Bearing end for the rocking scrub brush of a pool robot, at the end away from its drive. Use the outer face of the fixed seat as zero, outward positive. The seat is a 12.25 mm bore from −5 to 0 in glass-filled polypropylene, flared over its inner 0.8 mm. The brush's core is a 6 mm square steel bar that ends at +1.5 and is tapped M3, 7 mm deep; M3 x 8 screws with a locking patch are on hand. The soft strip on the bar ends at −5.5. Outside the seat a radius of 7.1 mm is free. The piece is put on from outside once the bar is in place, and must stop the bar from drifting inward. It rocks 23° each way, 11 times a second, in gritty water, and takes up to 62 N if a stone jams under the strip. We need 20,000 a year.

Average sliding speed is only about 0.1 m/s, and 62 N on 12 x 4.2 mm, the seat's length without its flare, makes 1.2 MPa. Polyethylene runs at that in water without grease and tolerates grit. It is also easy to mould.

The journal is 11.9 to 12.0 mm across, with about 0.3 mm of play in the seat. Its inner end is tapered and finds the bore by itself.

A square socket takes the bar. It is exactly 6 mm at the bottom and opens slightly toward its mouth, so the bar goes in easily and is tight at the end. The bar bottoms in it, and the screw pulls on a 2.5 mm wall, with 5.5 mm of thread in the steel. Its locking patch keeps it from working loose as the polyethylene creeps under its head.

Outside the seat a shoulder 13.4 mm across stops the bar from drifting inward, with 0.5 mm of end play each way. It stays 0.4 mm inside the free radius.

CAD program (build123d, mm):

```python
"""Bar journal. Its axis is z, outward positive; the seat's outer face, zero in the brief, lies at z = 143."""

import math
from build123d import *

DRAFT, FINE_DRAFT = 1, 0.6
SMALL_CLEAR = 3.2
CARRIER_X = 138
ROCKER_SEAT_X = 143
ROCKER_SCREW_X = 147
ROCKER_BAR, ROCKER_HALF, ROCKER_JOURNAL, BRISTLE_HALF = 6, 144.5, 12, CARRIER_X - 0.5


def tan(a):
    return math.tan(math.radians(a))


def oblong(x0, x1, y0, y1, r=0):
    return [(x0, y0, r), (x1, y0, r), (x1, y1, r), (x0, y1, r)]


def outline(corners, inset=0, z=0):
    """A closed line through corners (x, y, radius), drawn in by inset."""
    points = [Vector(x, y, z) for x, y, _ in corners]
    sense = math.copysign(1, sum(a.cross(b).Z for a, b in zip(points, points[1:] + points[:1])))
    bends = []
    for k, p in enumerate(points):
        a, b = (p - points[k - 1]).normalized(), (points[(k + 1) % len(points)] - p).normalized()
        p += Vector(-a.Y - b.Y, a.X + b.X) * (sense * inset / (1 + a.dot(b)))
        turn = math.atan2(a.cross(b).Z, a.dot(b))
        r = corners[k][2] and max(corners[k][2] - inset * sense * math.copysign(1, turn), 0.3)
        t = r * math.tan(abs(turn) / 2)
        bends.append((p - a * t, p + (b - a).normalized() * r * (1 / math.cos(turn / 2) - 1), p + b * t) if r else (p,))
    edges = []
    for last, bend in zip(bends[-1:] + bends, bends):
        edges.append(Edge.make_line(last[-1], bend[0]))
        if len(bend) > 1:
            edges.append(Edge.make_three_point_arc(*bend))
    return Wire(edges)


def prism(corners, z0, z1, draft=DRAFT, inset=0, at=None):
    """A body from z0 to z1 that narrows toward z1; the outline holds at z0, or at the height at."""
    level = z0 if at is None else at
    slope = math.copysign(tan(draft), z1 - z0) * math.copysign(1, draft)
    return Solid.make_loft([outline(corners, inset + (z - level) * slope, z) for z in (z0, z1)], ruled=True)


def peg(x, y, d, z0, z1, draft=DRAFT):
    """A round boss or hole, d across at z1, that widens toward z0."""
    height, base = abs(z1 - z0), Plane((x, y, z0), (1, 0, 0), (0, 0, z1 - z0))
    return Solid.make_cone(d / 2 + height * tan(draft), d / 2, height, base) if draft else Solid.make_cylinder(d / 2, height, base)


def hole(x, y, d, z0, z1):
    return peg(x, y, d, z0, z1, 0)


def turned(corners):
    """A profile (radius, z) turned about z."""
    return Solid.revolve(Plane.XZ * Face(outline([(*c, 0)[:3] for c in corners])), 360, Axis.Z)


def bar_socket():
    """Square for the bar's end, with its lead-in, and the hole for the screw that holds it."""
    square = oblong(-ROCKER_BAR / 2, ROCKER_BAR / 2, -ROCKER_BAR / 2, ROCKER_BAR / 2)
    lead_in = prism(square, BRISTLE_HALF, BRISTLE_HALF + 1.2, 30, -0.6) & peg(0, 0, ROCKER_BAR * math.sqrt(2) + 0.6, BRISTLE_HALF - 1, ROCKER_HALF)
    return [prism(square, CARRIER_X - 3, ROCKER_HALF, FINE_DRAFT, at=ROCKER_HALF), lead_in, hole(0, 0, SMALL_CLEAR, ROCKER_HALF, ROCKER_SCREW_X)]


def journal(to):
    """Runs in the fixed seat, and has a shoulder outside it."""
    r, face = ROCKER_JOURNAL / 2, ROCKER_SEAT_X + 0.5
    return turned([(0, BRISTLE_HALF), (r - 0.5, BRISTLE_HALF), (r - 0.07, BRISTLE_HALF + 0.5), (r, face), (r + 0.6, face), (r + 0.7, to), (0, to)])


with BuildPart() as end:
    add(journal(ROCKER_SCREW_X))
    add(bar_socket(), mode=Mode.SUBTRACT)

result = end.part
```
